We need the piece that joins a prosthetic hand's palm frame to its wrist ring, 20 a year. Datum: centre of the ring's top face, y toward the palm side.

- Ring: 20 mm centre bore, 3 mm deep. M3 screws come up at (±12, ±7.5) mm. The front pair runs on into the frame; the back pair ends in your part, 5 mm up.
- Frame foot: 34 mm wide, from y 1.5 to 12.5, underside 4.5 mm up.
- Supply lead: its plug, 6.85 × 8.3 mm, comes up through the ring's notch, which is 9.2 mm wide and reaches y −14.2.
- Back cover: two M2 screws 18 mm apart, 3.8 mm up, on a face at y −16.5.
- Palm shell: closes round you with a 40.6 mm opening. The board starts 8 mm up, with its back at y −2.6.

Worst load is 50 N toward the back, 177 mm up. Dry indoor use.

The load tips the frame's foot about its back edge, 6 mm behind the front screws: 50 N × 173 mm / 6 mm = 1.44 kN, or 0.72 kN per M3 screw. That wants metal under the foot, and 6061 is enough.

Most of the part is round, so it is turned first: a 40 mm disc 6.5 mm high, a 16 mm bore, and a spigot 2.5 mm long that enters the ring with 0.03 mm play. Milling adds the rest. A slot 2 mm deep takes the foot with 0.03 mm play on each side, so the frame is square before its screws are tight. The front holes are clear for M3 and the back ones are threaded.

Behind the board the bore leaves only 5.4 mm, too little for the plug, so the ring's notch carries on through the neck. It leaves 2.3 mm of metal to the back flat. The M2 threads stand outside the notch and are 4 mm deep.

CAD program (build123d, mm):

```python
"""Wrist neck. z = 0 lies 21.5 mm below the ring's top face; the chassis is the palm frame."""

from functools import cache
from build123d import *

WIDE_CORNER = 2.2
HOLE_M3 = 3.4
TAP_M2 = 4
CHASSIS_HEEL = (1.5, 58)  # toward the wrist it is thicker: y of its back, up to this z
CHASSIS_FOOT = (17, 7, 12.5, 32)  # outer and inner x, front y and top z of its two lugs
RING_Z = (5.5, 21.5)
RING_PILOT = 20
NECK_D, NECK_TOP, NECK_FLAT, NECK_BORE, NECK_SLOT_Z = 40, 28, -16.5, 16, 26
NECK_HOLES, NECK_SPIGOT, NECK_PLAY = (9, 25.3), 2.5, 0.03
WRIST_LEAD_IN, RING_CHAMFER = 0.5, 0.4
PLUG_WAY = (4.6, -14.2)  # half width and back of the notch that lets the supply plug through ring and neck
WRIST_SCREW = (12, 7.5)


def front(y):
    """The x-z plane at y; it faces -y."""
    return Plane.XZ.offset(-y)


def level(z):
    return Plane.XY.offset(z)


def outline(corners, plane=Plane.XY):
    """A closed sketch through corners (u, v) or (u, v, fillet radius)."""
    points = [c[:2] for c in corners]
    clockwise = sum(a[0] * b[1] - a[1] * b[0] for a, b in zip(points, points[1:] + points[:1])) < 0
    with BuildSketch(plane) as sketch:
        Polygon(*(points[::-1] if clockwise else points), align=None)
        for u, v, r in (c for c in corners if len(c) == 3):
            fillet(sketch.vertices().sort_by_distance((u, v, 0))[0], r)
    return sketch.sketch


def window(u0, u1, v0, v1, plane=Plane.XY, r=0):
    """A rectangle from u0 to u1 and v0 to v1, with corners of radius r."""
    return outline([(u, v, r) if r else (u, v) for u, v in ((u0, v0), (u1, v0), (u1, v1), (u0, v1))], plane)


def discs(points, d, plane=Plane.XY):
    with BuildSketch(plane) as sketch:
        with Locations(*points):
            Circle(d / 2)
    return sketch.sketch


def turned(corners):
    """Half a section (radius, z), to be revolved about z."""
    return outline(corners, Plane.XZ)


def screw_hole(d, sink, depth):
    """Half the section of a countersunk hole whose head lies at z = 0, with room above it."""
    return turned([(0, 8), (sink / 2, 8), (sink / 2, 0), (d / 2, (d - sink) / 2), (d / 2, -depth), (0, -depth)])


def countersunk(d, sink, depth):
    with BuildPart() as hole:
        revolve(screw_hole(d, sink, depth), Axis.Z)
    return hole.part


WRIST_SCREWS = [(i * WRIST_SCREW[0], j * WRIST_SCREW[1]) for j in (1, -1) for i in (-1, 1)]


def plug_way(plane):
    half, back = PLUG_WAY
    return window(-half, half, back, 0, plane, WIDE_CORNER)


@cache
def make_wrist_neck():
    top, pilot = RING_Z[1], (RING_PILOT - NECK_PLAY) / 2
    with BuildPart() as neck:
        revolve(turned([(NECK_BORE / 2, top - NECK_SPIGOT), (pilot - WRIST_LEAD_IN, top - NECK_SPIGOT), (pilot, top - NECK_SPIGOT + WRIST_LEAD_IN), (pilot, top), (NECK_D / 2, top),
                        (NECK_D / 2, NECK_TOP), (NECK_BORE / 2, NECK_TOP)]), Axis.Z)
        extrude(window(-25, 25, -25, NECK_FLAT, level(top)), 9, mode=Mode.SUBTRACT)
        extrude(window(-25, 25, CHASSIS_HEEL[0] - NECK_PLAY, CHASSIS_FOOT[2] + NECK_PLAY, level(NECK_SLOT_Z)), 9, mode=Mode.SUBTRACT)  # takes the chassis' foot
        extrude(discs(WRIST_SCREWS[:2], HOLE_M3, level(top)), 9, mode=Mode.SUBTRACT)
        extrude(discs(WRIST_SCREWS[2:], 3, level(top)), 9, mode=Mode.SUBTRACT)  # M3
        extrude(discs([(s * NECK_HOLES[0], NECK_HOLES[1]) for s in (-1, 1)], 2, front(NECK_FLAT)), -TAP_M2, mode=Mode.SUBTRACT)  # M2, for the back cover
        with Locations(*[Pos(s * NECK_HOLES[0], NECK_FLAT, NECK_HOLES[1]) * Rot(90, 0, 0) for s in (-1, 1)]):
            add(countersunk(2, 2 + 2 * RING_CHAMFER, 1), mode=Mode.SUBTRACT)
        extrude(plug_way(level(NECK_TOP)), -12, mode=Mode.SUBTRACT)
    return neck.part


result = make_wrist_neck()
```
